- Job: let liquid out of a pump's valve block into the spout tube, and shut again so that the tip doesn't dribble.
- Datum: the port's mouth; outward is positive.
- Port: 11 mm core bore to a floor at -18, threaded M12 x 1 down to -11. A sealing ring 7 x 2 on the floor must be squeezed to 1.55 mm.
- Inside go a ceramic seat, 8.08 mm across and 2.5 mm high, with a 90° cone; a 5 mm ball, whose centre lies 3.84 mm from the seat's back; and a spring 3.9 mm across, 9.3 mm free, 0.17 N/mm.
- Opening pressure: 0.05 to 0.3 bar.
- A housing wall with a 16.3 mm bore begins about 2 mm out. The valve must keep it from shifting.
- Spout tube: 5 mm outside, 3 mm inside. Its support begins at +14 and keeps it pushed in.
- An 11 mm socket tightens the valve.
- 2.5 bar; dilute acids and alkali; steam at 121 °C.
- 3,000 a year.

Tightness at the ball and a known opening pressure matter most here. The body is injection moulded in ETFE for the reagents and the steam. Its seat socket is bored afterwards, so that the seat presses in true.

The spring's pocket ends 14 mm from the nose. That leaves the spring 8.3 mm, so it is preloaded by 1 mm, or 0.17 N. The ball touches its seat on a 3.54 mm circle, 9.8 mm², and opens at 0.17 bar. A 5.4 mm guide keeps it central and a ledge stops it after 1.4 mm. Two flutes, 2.4 mm wide, lead the liquid past ball and spring.

The flange seats on the block 16.45 mm from the nose, which leaves the sealing ring its 1.55 mm. It is 16 mm across and 4 mm thick, enough to reach into the housing's bore and lock it. A hexagon 10.9 mm across flats runs to the end. The tube wedges in a 12 mm deep taper, from 4.7 mm at its floor to about 5.2 mm.

The model, in build123d:

```python
"""Discharge valve. Its nose lies at z = 0, 16.45 mm inside the port's mouth; z points outward."""

from math import radians, tan
from build123d import *

DRAFT = 0.8
CUT = Mode.SUBTRACT
PORT_FLOOR, PORT_END, PORT_THREAD, VALVE_M, VALVE_PITCH = 8, 26, 15, 12, 1
NOSE_D, SEAL_T = 10.6, 1.55  # O-ring 7 x 2 under the nose, as squeezed when the flange seats on the block
FLANGE_D = 16
VALVE_HEX = 11
OUTLET_FLANGE_T = 4  # the flange reaches into the housing's bore and locks it
SEAT_D = 8
SEAT_H = 2.5
BALL_GUIDE = 5.4
BALL_STOP = 6.5
SPRING_POCKET = 4.3
SPRING_SEAT = 14
FLUTE_END = 16
FLUTE = (7.4, 2.4)
NOSE = PORT_FLOOR + SEAL_T
SHANK = PORT_THREAD - NOSE + 1.5 * VALVE_PITCH  # where the thread begins
OUTLET_FLANGE = PORT_END - NOSE
RELIEF = 1.5 * VALVE_PITCH
DISCHARGE_L = 30
SPOUT_TUBE = (5, 1)
TUBE_GRIP = 12
TUBE_WEDGE = 0.3


def outline(*points, plane=Plane.XZ):
    """A closed sketch through (u, v), or (u, v, corner radius)."""
    with BuildSketch(plane) as sketch:
        Polygon(*[p[:2] for p in points], align=None)
        for u, v, *radius in points:
            if radius:
                fillet(sketch.vertices().sort_by_distance((u, v, 0))[0], radius[0])
    return sketch.sketch


def rod(d, start, end, draft=0.0):
    """A round post or bore from start to end, which widens by the draft."""
    way = Vector(end) - Vector(start)
    plane = Plane(start, z_dir=way)
    if draft:
        return Solid.make_cone(d / 2, d / 2 + way.length * tan(radians(draft)), way.length, plane)
    return Solid.make_cylinder(d / 2, way.length, plane)


def tube_socket(d, floor, mouth):
    """A self-holding taper in which a soft tube's end wedges."""
    return rod(d - TUBE_WEDGE, floor, mouth, 1.1)


def ball_cage():
    """An outlet valve's room: seat, ball guide, spring pocket, and two flutes that lead the liquid past them."""
    with BuildPart() as cage:
        revolve(outline((0, 0), (SEAT_D / 2, 0), (SEAT_D / 2, SEAT_H), (BALL_GUIDE / 2, SEAT_H), (BALL_GUIDE / 2, BALL_STOP), (SPRING_POCKET / 2, BALL_STOP),
                        (SPRING_POCKET / 2, SPRING_SEAT), (0, SPRING_SEAT)), Axis.Z)
        with BuildSketch():
            SlotOverall(*FLUTE)
        extrude(amount=FLUTE_END, taper=DRAFT)
    return cage.part


def valve_shank(shank, flange, thick):
    """The outline of nose, thread, relief and flange."""
    return [(NOSE_D / 2, 0), (NOSE_D / 2, shank - 0.7), (VALVE_M / 2, shank), (VALVE_M / 2, flange - RELIEF), (NOSE_D / 2, flange - RELIEF + 0.7), (NOSE_D / 2, flange),
            (FLANGE_D / 2, flange), (FLANGE_D / 2, flange + thick - 0.2)]


def hexagon(start, end):
    with BuildPart() as drive:
        with BuildSketch(Plane.XY.offset(start)):
            RegularPolygon(VALVE_HEX / 2 - 0.05, 6, major_radius=False, rotation=30)
        extrude(amount=end - start)
    return drive.part


with BuildPart() as valve:
    revolve(outline((0, 0), *valve_shank(SHANK, OUTLET_FLANGE, OUTLET_FLANGE_T), (0, OUTLET_FLANGE + OUTLET_FLANGE_T)), Axis.Z)
    add(hexagon(OUTLET_FLANGE + 1, DISCHARGE_L))
    add(ball_cage(), mode=CUT)
    add(rod(SPOUT_TUBE[0] - 2 * SPOUT_TUBE[1], (0, 0, FLUTE_END), (0, 0, DISCHARGE_L)), mode=CUT)
    add(tube_socket(SPOUT_TUBE[0], (0, 0, DISCHARGE_L - TUBE_GRIP), (0, 0, DISCHARGE_L)), mode=CUT)  # the support's bend keeps the tube in

result = valve.part
```
